Lowest front panel of a delivery robot, which also houses the charge socket. Positions are from the centreline, the ground and the panel's outer face.

- The face is upright, bowed to a 1,612 mm radius, up to 230 mm high; stay above 130 mm.
- Corner skirts join it 171 mm to each side and need backing there.
- The nose panel, 3 mm thick, carries the face on above 230 mm and is cut out for the flap's top 11 mm. It is screwed on from above at ±80 mm, 19 mm behind the face.
- Chassis stays with M5 threads at ±87 mm, 26 mm behind the face, underside at 200 mm.
- Socket: centre at 209 mm height, 22 mm body, screws 18 mm above and below, seat 15 mm behind the face.
- Behind it, 24 mm to the left, a diode with the same screw spacing.
- Flap of 62 x 64 mm over the socket, on an upright 3 mm pin 19 mm to the right and 7 mm behind the face; it opens 90 degrees and shuts on a magnet.
- Kicks of 200 N, rain. 50 a year.

So many seats face different ways that a moulded panel would need slides or glued-on blocks. At 50 a year I print it in PA12, all in one, then sand and paint it.

The wall is 3 mm and tucks in below, down to 154 mm. Round the socket it becomes a pocket with a 9 mm floor, thick enough for the socket's and the diode's tapping screws. The socket's seat stands 8 mm proud of that floor. Its right side lies in line with the flap's pin, so the open flap's heel stops against it at 90 degrees.

Kicks go into two 5 mm lugs under the chassis stays, each with a 4 mm rib down to the wall. Their 6.6 mm holes let the panel be shifted before the M5 screws are tightened. Tongues 4 mm thick reach 12 mm behind the corner skirts, so that a knock there can't push the edges apart.

The pocket's sides run into the wall up to 230 mm, and only above that do they keep 0.3 mm clear of the nose panel. With that gap further down too, only the pocket's lower edge would hold it, and a 200 N kick on the middle of the flap, 33 mm above that edge, would bend it with 6.6 N m.

CAD program (CadQuery, mm):

```python
"""Front skirt. x runs from the centreline to the robot's left, z up from the ground.
The face looks toward -y and stands at y = -449.3 on the centreline; d counts outward from it."""

import math
import cadquery as cq

STAY_D = -26
NOSE_STAY_X = 87
NOSE_STAY_Z = 200
MID, CORNER_X, CORNER_Y, CORNER_R, END_BOW, SIDE_BOW = -15, 158, 326, 100, 6, 3
WALL = 3
SEAT_WALL = 9
SKIRT_LOW = 154
SKIRT_TOP = 230
SKIRT = [(-15, SKIRT_LOW), (0, 172, 45), (0, SKIRT_TOP)]  # profiles: d, z, radius
NOSE_SEAM_X = 171
FLAP = (62, 64)
FLAP_Z = 209
FLAP_PIVOT = (-19, -442)
POCKET_Y = -426
INLET_Y = POCKET_Y - 8
INLET_SCREWS = [(0, -18), (0, 18)]
DIODE_X = 24
SKIRT_FIX = -19
TAB_T = 5


def sin(angle):
    return math.sin(math.radians(angle))


def cos(angle):
    return math.cos(math.radians(angle))


def block(x0, x1, y0, y1, z0, z1):
    return cq.Workplane("XY", origin=(x0, y0, z0)).box(x1 - x0, y1 - y0, z1 - z0, centered=False)


def rod(at, d, length):
    """A cylinder from a point toward +y."""
    return cq.Workplane("XZ", origin=at).circle(d / 2).extrude(-length)


END_R, SIDE_R = CORNER_X / sin(END_BOW), CORNER_Y / sin(SIDE_BOW)


def skin_at(heading, d=0):
    """The place of the outline that faces that way."""
    h = min(abs(heading), 180 - abs(heading))
    x, y = CORNER_X, CORNER_Y
    if h < END_BOW:
        x, y = END_R * sin(h), y + END_R * (cos(h) - cos(END_BOW))
    if h > 90 - SIDE_BOW:
        x, y = x + SIDE_R * (sin(h) - cos(SIDE_BOW)), SIDE_R * cos(h)
    return math.copysign(x + (CORNER_R + d) * sin(h), heading), MID - math.copysign(y + (CORNER_R + d) * cos(h), 90 - abs(heading))


def nose_heading(x, d=0):
    return math.degrees(math.asin(x / (END_R + CORNER_R + d)))


def standing(part, heading, d):
    """Stands a part upright on the skin: -y outward."""
    place = cq.Location((*skin_at(heading, d), 0), (0, 0, 1), heading)
    return cq.Workplane(obj=part.val().moved(place))


def inset(by):
    """The skirt's profile moved square to itself into the body: foot, points of the knee's arc, top."""
    (foot_d, low), (knee_d, knee_z, radius), (top_d, top) = SKIRT
    lean = math.degrees(math.atan2(knee_d - foot_d, knee_z - low))
    d, z = knee_d - radius, knee_z + radius * sin(lean / 2) / cos(lean / 2)
    arc = [(d + (radius - by) * cos(a), z - (radius - by) * sin(a)) for a in (lean, lean / 2, 0)]
    return (foot_d - by / cos(lean), low), arc, (top_d - by, top), (sin(lean), cos(lean))


def wall_of(heading, angle, radius, start, thickness):
    """A stretch of the skirt's wall, turned from a heading about the centre of the outline's arc."""
    foot, arc, top, way = inset(start)
    inner_foot, inner_arc, inner_top, _ = inset(start + thickness)
    plane = cq.Plane(
        origin=(*skin_at(heading), 0),
        xDir=(sin(heading), -cos(heading), 0),
        normal=(-cos(heading), -sin(heading), 0),
    )
    return (
        cq.Workplane(plane)
        .moveTo(*foot)
        .lineTo(*arc[0])
        .spline(arc[1:], tangents=[way, (0, 1)], includeCurrent=True)
        .lineTo(*top)
        .lineTo(*inner_top)
        .lineTo(*inner_arc[2])
        .spline([inner_arc[1], inner_arc[0]], tangents=[(0, -1), (-way[0], -way[1])], includeCurrent=True)
        .lineTo(*inner_foot)
        .close()
        .revolve(angle, (-radius, 0), (-radius, 1))
    )


def all_round(start=0, thickness=WALL):
    """The skirt's wall across the front and into both corners."""
    front = wall_of(-END_BOW, 2 * END_BOW, END_R + CORNER_R, start, thickness)
    corner = wall_of(END_BOW, 30, CORNER_R, start, thickness)
    return front.union(corner).union(corner.mirror("YZ"))


def trunk(d, z0, z1):
    """The body behind the bow of its front."""
    centre_y = MID - CORNER_Y + END_R * cos(END_BOW)
    return cq.Workplane("XY", origin=(0, centre_y, z0)).circle(END_R + CORNER_R + d).extrude(z1 - z0)


def flap_window(grow, y):
    """The flap's rounded rectangle, from y out through the face."""
    return (
        cq.Workplane("XZ", origin=(0, y, FLAP_Z))
        .rect(FLAP[0] + 2 * grow, FLAP[1] + 2 * grow)
        .extrude(460 + y)
        .edges("|Y")
        .fillet(9 + grow)
    )


# pocket of the charge socket
pocket = (
    trunk(-WALL - 0.3, 0, 900)  # the pocket clears the nose panel
    .union(trunk(0.1 - WALL, SKIRT_LOW, SKIRT_TOP))  # and below that runs into the skirt's wall
    .intersect(flap_window(4, POCKET_Y + SEAT_WALL))
)
skirt = all_round().intersect(block(0.5 - NOSE_SEAM_X, NOSE_SEAM_X - 0.5, -500, 0, 0, 900)).union(pocket)

# tongues back the corner skirts
tongues = (
    all_round(WALL + 0.5, 4)
    .intersect(block(-NOSE_SEAM_X - 12, NOSE_SEAM_X + 12, -500, 0, 176, 200))
    .cut(block(20 - NOSE_SEAM_X, NOSE_SEAM_X - 20, -500, 0, 0, 900))
)
pad = standing(block(-8, 8, -2, 2, 184, 200).edges("|Z").fillet(1), nose_heading(NOSE_SEAM_X - 10), -4)
skirt = skirt.union(tongues.union(pad).union(pad.mirror("YZ")))

for front, z in ((-443, FLAP_Z - 42), (-445.5, FLAP_Z + 33)):  # bosses of the flap's pin
    skirt = skirt.union(block(FLAP_PIVOT[0] - 7, FLAP_PIVOT[0] + 7, front, -435, z, z + 9))
skirt = skirt.cut(flap_window(1, POCKET_Y))

skirt = skirt.union(block(20, 33, FLAP_PIVOT[1], POCKET_Y, FLAP_Z - 6, FLAP_Z + 6))
skirt = skirt.cut(rod((26, FLAP_PIVOT[1], FLAP_Z), 6.2, 3))

# the socket's seat, which the open flap's heel meets
skirt = skirt.union(block(FLAP_PIVOT[0], 14, INLET_Y, POCKET_Y, FLAP_Z - 24, FLAP_Z + 24))
skirt = skirt.cut(rod((0, INLET_Y, FLAP_Z), 22.4, 2 * SEAT_WALL))
for _, z in INLET_SCREWS:
    skirt = skirt.cut(rod((0, INLET_Y, FLAP_Z + z), 2.3, SEAT_WALL))
    skirt = skirt.cut(rod((DIODE_X, POCKET_Y, FLAP_Z + z), 2.3, SEAT_WALL))
skirt = skirt.cut(cq.Workplane("XY", origin=(*FLAP_PIVOT, FLAP_Z - 40)).circle(3.1 / 2).extrude(85))

# A screw lug on the inside of a lower panel.
lug = (
    block(-6, 6, SKIRT_FIX + 2, 6, SKIRT_TOP - 12, SKIRT_TOP)
    .edges("|Z and >Y")
    .fillet(5)
    .cut(cq.Workplane("XY").circle(3.1 / 2).extrude(300))
)

# Two ribbed lugs, screwed from below to the chassis's stays.
rib = (
    cq.Workplane("YZ", origin=(14, 0, 0))
    .polyline([
        (2, SKIRT_TOP), (8, SKIRT_TOP), (30, NOSE_STAY_Z), (30, NOSE_STAY_Z - TAB_T),
        (7, 175), (3.5, 175), (2, 190),
    ])
    .close()
    .extrude(4)
)
stay_lug = (
    block(-6, 18, 2, 7 - STAY_D, NOSE_STAY_Z - TAB_T, NOSE_STAY_Z)
    .edges("|Z and >Y and <X")
    .fillet(5)
    .cut(cq.Workplane("XY").center(0, -STAY_D).circle(6.6 / 2).extrude(300))
    .union(rib)
)

for part in (
    standing(lug, nose_heading(-80), SKIRT_FIX),
    standing(stay_lug, nose_heading(-NOSE_STAY_X, STAY_D), 0),
):
    skirt = skirt.union(part).union(part.mirror("YZ"))

result = skirt
```
